A light robot needs tyres that grip grass, gravel and loose soil, at 9,000 a year. The rim has two bead seats 55 mm across, which run from 23 to 27.9 mm either side of the mid-plane and end at flanges 62 mm across. A foam ring inside backs the tread. Each wheel normally carries 16 N, at worst 48 N, and drives with up to 0.49 N·m. Gearing and speed are based on a rolling diameter of 120 mm, and the arm and deck leave room for 134 mm by 70 mm over everything. The tyre also slides sideways whenever the robot turns, and is glued on without air pressure.

At 16 N a wheel, a stiff tyre would ride on the stones. I use natural rubber with a carcass only 1.5 mm thick at the tread, and let the foam carry part of the load.

The lugs are 3 mm high and reach the 120 mm rolling diameter. There are 18 on each half, staggered by half a pitch, so a new bar meets the ground every 10°. They form chevrons and run over the shoulders, where they also bite in ruts. Two spikes on each lug, the taller reaching 128 mm over all, sink into soil.

The sidewalls thicken toward the beads, which are moulded at 54 mm and so grip the 55 mm seats while the glue sets. At full torque the glue holds only 0.49 / 0.0275 = 18 N.

The tyre is moulded hollow on a mandrel. Four tread segments and two side plates draw away, and the warm rubber is stretched off.

The model, in build123d:

```python
"""Tyre."""

from copy import deepcopy
from math import asin, degrees, radians, tan
from build123d import *

RIM_D = 62
RIM_W = 60
RIM_WALL = 2
BEAD_D = 55  # the 2.2 inch bead seat of model trucks
TYRE_D = 120  # over the lugs
TYRE_W = 64  # over the bulge of the sidewalls
TYRE_WALL = 1.5
CROWN_SHARE = 0.58  # of the width, between the shoulders
CROWN_DROP = 1.8
CROWN_SEAM = 0.8  # a half-round bead
LUG_H = 3
LUGS = 18  # a side
LUG_W = 7
LUG_LINE = ((-4.3, 0, 20), (7.4, 22.5, 9), (8.6, 33, 0))  # its middle line: round the tyre, from the mid-plane, slope of the flanks
LUG_PEAK = 5  # from the mid-plane
SHOULDER = 27  # where the lugs' crown ends
LUG_END = (50.5, 42)  # radii where a lug's flat side begins, proud of the carcass, and where it has run out into the sidewall
SIDEWALL_R = 41  # widest
BEAD_W = 4.5
BEAD_STRETCH = 1  # the bead is moulded so much smaller than its seat
SPIKES = ((7, 64, 0, 3), (22.5, 61.5, 7.5, 10))  # from the mid-plane, radius of the tip, angle round the tyre, lean
SPIKE_D = (4.8, 2.4)
SPIKE_L = 5.5  # with its root in the lug
BEAD_R = (BEAD_D - BEAD_STRETCH) / 2
BEAD_Z = RIM_W / 2 - RIM_WALL - 0.1
DOWN = (Align.CENTER, Align.CENTER, Align.MAX)
BOTH = (-1, 1)


def tread_line(inset):
    """Three points across the crown of the carcass, `inset` under its outside."""
    crown, half = TYRE_D / 2 - LUG_H - inset, CROWN_SHARE * (TYRE_W / 2 - inset)
    return (crown - CROWN_DROP, -half), (crown, 0), (crown - CROWN_DROP, half)


def carcass(inset, sidewall):
    """The tyre without its tread, `inset` under the outside and closed along the bead seat. `sidewall` runs on from the shoulder: an arc's two points, then corners."""
    with BuildPart() as body:
        with BuildSketch(Plane.XZ):
            with BuildLine():
                tread = Spline(*tread_line(inset))
                for j in BOTH:
                    points = [(r, j * z) for r, z in sidewall]
                    shoulder = TangentArc(tread @ (j > 0), (SIDEWALL_R + 3.5, j * (TYRE_W / 2 - inset - 0.9)), tangent=j * (tread % (j > 0)))
                    ThreePointArc(shoulder @ 1, *points[:2])
                    Polyline(points[1:])
                Line((sidewall[-1][0], -sidewall[-1][1]), sidewall[-1])
            make_face()
        revolve(axis=Axis.Z)
    return body.part


def tyre_room():
    """The hollow of the tyre. The sidewall thickens toward its bead."""
    wide = TYRE_W / 2 - TYRE_WALL
    return carcass(TYRE_WALL, [(SIDEWALL_R, wide - 0.3), (SIDEWALL_R - 4, wide - 1.4), (BEAD_R, BEAD_Z - BEAD_W)])


def tyre_lug():
    """One bar of the chevron with its two spikes, at +x on the +z side."""
    wide = TYRE_W / 2
    with BuildPart() as lug:
        with BuildSketch(Plane.XZ.rotated((0, 0, -30))):
            with BuildLine():
                crown = CenterArc((0, LUG_PEAK), TYRE_D / 2, -10, 10 + degrees(asin(2 * (SHOULDER - LUG_PEAK) / TYRE_D)))
                Polyline(crown @ 1, (LUG_END[0], wide - 0.6), (LUG_END[1], wide - 0.4), (LUG_END[1], -1), crown @ 0)
            make_face()
        revolve(axis=Axis.Z, revolution_arc=60)
        for depth in (-1, TYRE_D / 2 - LUG_END[1] + 3):
            with BuildSketch(Plane.YZ.offset(TYRE_D / 2 - depth)):
                with BuildLine():
                    flanks = [ThreePointArc(*[(y + j * (LUG_W / 2 + depth * tan(radians(slope))), z) for y, z, slope in LUG_LINE]) for j in BOTH]
                    for end in (0, 1):
                        Line(flanks[0] @ end, flanks[1] @ end)
                make_face()
        loft(ruled=True, mode=Mode.INTERSECT)
        for z, tip, turn, lean in SPIKES:
            with BuildPart(mode=Mode.PRIVATE) as spike:
                Cone(SPIKE_D[0] / 2, SPIKE_D[1] / 2, SPIKE_L, align=DOWN)
                chamfer(spike.edges().sort_by(Axis.Z)[-1], SPIKE_D[1] / 5)
            add(Rot(0, 0, turn) * Pos(tip, 0, z) * Rot(0, 90 - lean, 0) * Rot(0, 0, 45) * spike.part)
    return lug.part


lug, wide, heel = tyre_lug(), TYRE_W / 2, RIM_D / 2 + 0.3
with BuildPart() as tyre:
    add(carcass(0, [(SIDEWALL_R, wide), (heel + 0.7, wide - 2.4), (heel, BEAD_Z), (BEAD_R, BEAD_Z)]))
    Torus(TYRE_D / 2 - LUG_H, CROWN_SEAM / 2)
    bars = (lug, mirror(lug, Plane.XY, mode=Mode.PRIVATE))
    add([deepcopy(bars[k % 2]).rotate(Axis.Z, 180 * k / LUGS) for k in range(2 * LUGS)])  # the two halves are staggered
    add(tyre_room(), mode=Mode.SUBTRACT)

result = tyre.part
```
